- Holds the latch of a closed circuit breaker and frees it when turned 12°.
- Angles run from forward toward up, also the tripping direction. Lengths run along the axis from the mechanism's middle.
- Two ball bearings, 12 x 21 x 5 mm, lie between 21 and 26 mm on each side.
- The latch is 8 mm thick, in the middle. Its pivot is 58 mm from the shaft's axis at 130°, and its nose reaches 57.7 mm. The nose touches the shaft at 214° and presses toward the axis: about 0.45 kN, 0.93 kN in a short circuit, estimates to be tested.
- Three levers turn with the shaft: a button lever from +11 to +15 mm, pointing up, and two release levers 6 mm wide at -41 and +51.7 mm, pointing rearward. Release rods press these 30 mm from the axis with 27 N or more.
- 3,000 operations without regreasing; 1,500 shafts made a year.

A small turn by a weak push has to free a heavily loaded latch. The shaft is therefore a 12 mm bar cut to half round where the nose bears. The latch presses toward the axis, so it resists tripping by friction alone, at a 6 mm radius against the release levers' 30 mm.

The cut is 10 mm long and its edge stands at 208°. The nose thus holds on 6° of arc, about 0.6 mm. The cut goes 0.3 mm past centre, so at 12° the nose passes with about 0.5 mm to spare.

Bending is worst at this half section: 930 N x 47 mm / 4 = 10.9 N m, over about 62 mm3, gives 176 MPa. That and the sharp working edge call for 42CrMo4, turned, milled, hardened and ground.

One flat along the whole shaft sets all three levers to the same angle; 2 mm cross holes pin the outer two. Clip grooves just outside the bearings locate the shaft endways.

CAD program (build123d, mm):

```python
"""Trip shaft. z runs along it from the mechanism's middle, x forward and y up; names that end in _X hold places along z."""

import math
from build123d import *

def polar(centre, radius, angle):
    return (centre[0] + radius * math.cos(math.radians(angle)), centre[1] + radius * math.sin(math.radians(angle)))


def heading(a, b):
    return math.degrees(math.atan2(b[1] - a[1], b[0] - a[0]))


def swung(pivot, point, angle):
    """Where a point of a lever lies once the lever stands on its pivot at that angle."""
    return polar(pivot, math.hypot(*point), heading(O, point) + angle)


def grid(us, vs):
    return [(u, v) for u in us for v in vs]


def both(size):
    return (-size, size)


O = (0, 0)
LEFT, RIGHT = HANDS = (-1, 1)
WELD_BEVEL = 1.5
RUN = 0.05
PLATE_X, PLATE_T = 22, 4
PLATE_OUT = PLATE_X + PLATE_T
TRIP_ANGLE = -50
TRIP_D = 12
TRIP_TURN = 12
TRIP_RELIEF = 0.3
TRIP_FLAT = 5
TRIP_NOTCH = both(5)
TRIP_FACING = TRIP_ANGLE + 177 - TRIP_TURN
RELEASE_LEVER_T = 6
TRIP_CLIPS_X = (-PLATE_OUT - 1.3, PLATE_OUT + 0.15)
HUB_PIN = 2
SHORT_COIL = 24
LONG_COIL = 44
RELEASES = {"Trip": (-41, SHORT_COIL), "Undervoltage": (51.7, LONG_COIL)}  # place along z, length of the release coil's bobbin
RELEASES_X = [x for x, _ in RELEASES.values()]
CLIPS = {4: (3.2, 7, 0.6), 6: (4, 9, 0.7), 8: (6, 12, 0.7), 10: (8, 16, 1), 12: (9, 18.5, 1.1), 14: (12, 23, 1.3)}  # DIN 6799 by shaft
CUT = Mode.SUBTRACT
X, Y, Z = Vector(1, 0, 0), Vector(0, 1, 0), Vector(0, 0, 1)
AXES = {"x": X, "y": Y, "z": Z}
VIEWS = {"x": Plane.YZ, "y": Plane.XZ, "z": Plane.XY}


def view(axis, level):
    """The sketch plane square to an axis."""
    return Plane(AXES[axis] * level, VIEWS[axis].x_dir, VIEWS[axis].z_dir)


def outline(*corners):
    """A polygon; a third number rounds that corner."""
    if sum(a[0] * b[1] - a[1] * b[0] for a, b in zip(corners, corners[1:] + corners[:1])) < 0:
        corners = corners[::-1]
    with BuildSketch() as sketch:
        Polygon(*[c[:2] for c in corners], align=None)
        for radius in sorted({c[2] for c in corners if len(c) > 2}):
            fillet([sketch.vertices().sort_by_distance((*c[:2], 0))[0] for c in corners if c[2:] == (radius,)], radius)
    return sketch.sketch


def rect(us, vs, radius=0):
    return outline(*[(u, v, radius) if radius else (u, v) for u, v in ((us[0], vs[0]), (us[1], vs[0]), (us[1], vs[1]), (us[0], vs[1]))])


def discs(points, d):
    with BuildSketch() as sketch:
        with Locations(*points):
            Circle(d / 2)
    return sketch.sketch


def prism(axis, start, end, sketch, mode=Mode.ADD):
    extrude(view(axis, min(start, end)) * sketch, abs(end - start), dir=AXES[axis], mode=mode)


def holes(axis, start, end, points, d):
    prism(axis, start, end, discs(points, d), CUT)


def turned(start, *steps, bore=0, lead=0.3, welded=False):
    """A round piece along z from start; each step is a diameter and where it ends. Both ends are chamfered, a welded start deeply, for the bead."""
    corners, z, bevel = [], start, WELD_BEVEL if welded else lead
    for d, end in steps:
        corners += [(d / 2, z), (d / 2, end)]
        z = end
    (first, _), (last, _) = corners[0], corners[-1]
    corners = [(bore / 2, start), (first - bevel, start), (first, start + bevel), *corners[1:-1], (last, z - lead), (last - lead, z), (bore / 2, z)]
    revolve(Plane.XZ * outline(*corners), Axis.Z)


def groove(d, at):
    """The steps of a running shaft up to and through the groove for its clip."""
    return [(d - RUN, at), (CLIPS[d][0], at + CLIPS[d][2] + 0.05)]


# Cut to half its section where the latch bears; the long flat keys the levers
left, right = (x + hand * RELEASE_LEVER_T / 2 for x, hand in zip(RELEASES_X, HANDS))
with BuildPart() as part:
    turned(left, *[step for x in TRIP_CLIPS_X for step in groove(TRIP_D, x)], (TRIP_D - RUN, right))
    prism("z", *TRIP_NOTCH, outline(*[swung(O, p, TRIP_FACING) for p in ((-TRIP_RELIEF, -10), (10, -10), (10, 10), (-TRIP_RELIEF, 10))]), CUT)
    prism("z", left, right, rect(both(10), (TRIP_FLAT, 10)), CUT)
    holes("y", *both(TRIP_D), grid([0], RELEASES_X), HUB_PIN)

result = part.part
```
